Front half of a four-pole contactor's case for a house transfer switch: 35 A a pole, 230/400 V, indoors, 6,000 a year. Millimetres from the base seam's centre, heights forward. Poles: x = ±6.6, ±19.8.

- Base: rim 56 × 68, 2.9 screws at (±23, ±30.5), pegs 3 across at (±18.4, −30.4).
- Bobbin: cheek 32.4 × 29.2, top at 6, held down against 42 N.
- Auxiliary switch: 6.4 × 19.8 at x = 20, heights 9.8 to 19.8.
- Carrier: bar top at 29 when open; a 10.7 × 9 post per pole.
- Eight fixed contacts: underside at 35.1, 1.9 thick, neck 8.2 wide, screwed at y = ±18, leads at ±26, ends at ±31.
- Arc chutes: 11.2 wide, y = ±6.4 to ±13.8, underside at 38.6.
- Lid: seat at 50, screws at ±(13.2, −16.5).
- Interlock sleeve: 6.8 across, flange 8.4 × 2, through either side at 24.3; half of sleeve and flange lies in a twin case alongside.

Pole clearance: 5.5.

So many seats have to line up that one moulding should hold them all. PA6-GF30 V0 insulates, is stiff and resists burning beside the arcs.

A 2 mm deck parts the magnet below from the live parts above, and its underside stops the opening carrier. The posts pass through it with 0.2 mm a side.

Above the deck, four chambers 11.6 mm wide at 13.2 mm pitch leave walls of 1.6 mm at the top. They pass the contacts' ends by 2.7 mm, so the way round is 2 × 2.7 + 1.6 = 7 mm against 5.5 asked. The chambers run out at both ends for wires and arc gas.

Contacts lie on cross ribs and screw bosses. Pillars narrow each chamber to about 8.6 mm, which keeps the 8.2 mm necks straight, and ledges carry the chutes.

Below, four ribs reach 23 mm down to the bobbin and share the 42 N. Slides form the sleeve holes. The four case screw bosses are 6.6 mm wide and sit 0.1 mm outward of their screws, so that they still run 0.15 mm into the side walls at the seam. Bosses 6.4 mm wide, centred on the screws, would miss the walls there by 0.05 mm, which leaves a slit 3 mm deep that no mould can form. Only the outer sides go out: the inner ones clear the base's pegs by just 0.14 mm.

The model, in build123d:

```python
"""Pole housing. A skirt round the armature, a deck, and four arc chambers.

The base seam, from which the brief counts heights, is at z = 26.
"""

from math import radians, sin
from build123d import *

DRAFT, WALL = 0.5, 2
CASE_W = 56
CASE_H = 68
SPLIT_Z = 26
DECK_Z = 55
TOP_Z = 76
CASE_SCREW_X, CASE_SCREW_Y = 23, 30.5
CASE_SCREWS = [(a * CASE_SCREW_X, b * CASE_SCREW_Y) for a in (-1, 1) for b in (-1, 1)]
SIDE_DIMPLES = [(y, 46) for y in (-16, 16)]
POLE_PITCH, CHAMBER_W, TERMINAL_Y = 13.2, 11.6, 26
THROAT_Y, PILLAR_W, PILLAR_L = 14, 4.6, 5  # pillars part the arc chambers from the terminals
LID_SCREWS = [(-s * POLE_PITCH, s * (THROAT_Y + PILLAR_L / 2)) for s in (1, -1)]
POLE_XS = [(i - 1.5) * POLE_PITCH for i in range(4)]
POLES = [(x, 0) for x in POLE_XS]
YOKE = 7
CORE_Z = WALL + 1
BOBBIN_Z = CORE_Z + YOKE
BOBBIN_H = 22
CONTACT_Z = 63
TIP_Y = 8.75
CONTACT_T = 1.9
CONTACT_SCREW_Y = 18
SEAT_Z = CONTACT_Z - CONTACT_T
CHUTE_Y0 = 6.4
CHUTE_Z = 64.6
POST_W = 10.7
POST_T = 9
SHUTTLE_Z = 50.3
SLEEVE_D = 6.8
SLEEVE_FLANGE = 8.4
SLEEVE_FLANGE_T = 2
AUX_X = 20
AUX_Z = 35.8
AUX_W = 6.4
AUX_L = 19.8
AUX_H = 10
CUT = Mode.SUBTRACT


def block(w, h, z0, z1, at=((0, 0),), draft=0, mode=Mode.ADD, plane=Plane.XY):
    """Rectangles sketched at z0 and extruded to z1, narrowing by the draft."""
    with BuildSketch(plane.offset(z0)) as sketch:
        with Locations(*at):
            Rectangle(w, h)
    extrude(sketch.sketch, z1 - z0, taper=draft, mode=mode)


def disc(d, z0, z1, at=((0, 0),), draft=0, mode=Mode.ADD, plane=Plane.XY):
    """Round bosses or holes of diameter d at z0, narrowing by the draft toward z1."""
    radii = (d / 2, d / 2 - abs(z1 - z0) * sin(radians(draft)))[:: 1 if z1 > z0 else -1]
    with Locations(plane.offset((z0 + z1) / 2)), Locations(*at):
        Cone(*radii, abs(z1 - z0), mode=mode) if draft else Cylinder(d / 2, abs(z1 - z0), mode=mode)


def both_ends(y, xs=POLE_XS):
    return [(x, s * y) for s in (1, -1) for x in xs]


def side_holes():
    """The seat of the interlock's sleeve and two dimples, in the right wall."""
    with BuildPart() as part:
        disc(SLEEVE_D + 0.1, CASE_W / 2 - WALL - 1, CASE_W, [(0, SHUTTLE_Z)], plane=Plane.YZ)
        disc(SLEEVE_FLANGE + 0.3, (CASE_W - SLEEVE_FLANGE_T) / 2, CASE_W, [(0, SHUTTLE_Z)], plane=Plane.YZ)
        disc(3.5, CASE_W / 2 - 1, CASE_W, SIDE_DIMPLES, plane=Plane.YZ)
    return part.part


floor, side, holes = DECK_Z + WALL, 2 * POLE_PITCH - PILLAR_W / 4, side_holes()
with BuildPart() as part:
    block(CASE_W, CASE_H, SPLIT_Z, TOP_Z, draft=DRAFT)
    block(CASE_W - 2 * WALL, CASE_H - 2 * WALL, SPLIT_Z, DECK_Z, draft=DRAFT, mode=CUT)
    block(6.6, 6, DECK_Z, SPLIT_Z, both_ends(CASE_SCREW_Y, (-CASE_SCREW_X - 0.1, CASE_SCREW_X + 0.1)), DRAFT)  # set outward, into the side walls and clear of the base's pegs
    disc(2.4, SPLIT_Z, DECK_Z - 5, CASE_SCREWS, DRAFT, CUT)
    block(14, WALL, DECK_Z, BOBBIN_Z + BOBBIN_H, both_ends(11.5, (-20, 20)), DRAFT)  # these hold bobbin and core down against the magnet's pull
    block(14, 3, DECK_Z, AUX_Z + 5, both_ends(9.7, [AUX_X]), DRAFT)  # seat of the auxiliary switch
    block(AUX_W + 0.3, AUX_L + 0.3, AUX_Z, AUX_Z + AUX_H, [(AUX_X, 0)], DRAFT, CUT)
    block(CHAMBER_W, CASE_H + 2, TOP_Z, floor, POLES, DRAFT, CUT)
    block(POST_W + 0.4, POST_T + 0.4, DECK_Z, floor, POLES, mode=CUT)
    for y in (TIP_Y, TERMINAL_Y - 4.1):  # ribs under the fixed contacts
        block(CASE_W - 2 * WALL, 1.9, floor, SEAT_Z, both_ends(y, [0]), DRAFT)
    block(CASE_W - 2 * WALL, 3.6, floor, SEAT_Z, both_ends(CASE_H / 2 - 2.3, [0]), DRAFT)  # this one also keeps fingers out
    disc(5, floor, SEAT_Z, both_ends(CONTACT_SCREW_Y), DRAFT)
    disc(1.85, SEAT_Z, DECK_Z + 0.9, both_ends(CONTACT_SCREW_Y), DRAFT, CUT)
    for w, xs in ((PILLAR_W, (-POLE_PITCH, 0, POLE_PITCH)), (PILLAR_W / 2, (-side, side))):
        block(w, PILLAR_L, floor, TOP_Z, both_ends(THROAT_Y + PILLAR_L / 2, xs), DRAFT)
        block(w, 10, floor, CHUTE_Z, both_ends(THROAT_Y - 4, xs), DRAFT)  # ledges hold the contact's neck straight and carry the arc chute
        block(w, 1.5, floor, CHUTE_Z + 2, both_ends(CHUTE_Y0 - 0.8, xs), DRAFT)
    disc(1.85, TOP_Z, TOP_Z - 10, LID_SCREWS, DRAFT, CUT)
    add([holes, holes.mirror(Plane.YZ)], mode=CUT)

result = part.part
```
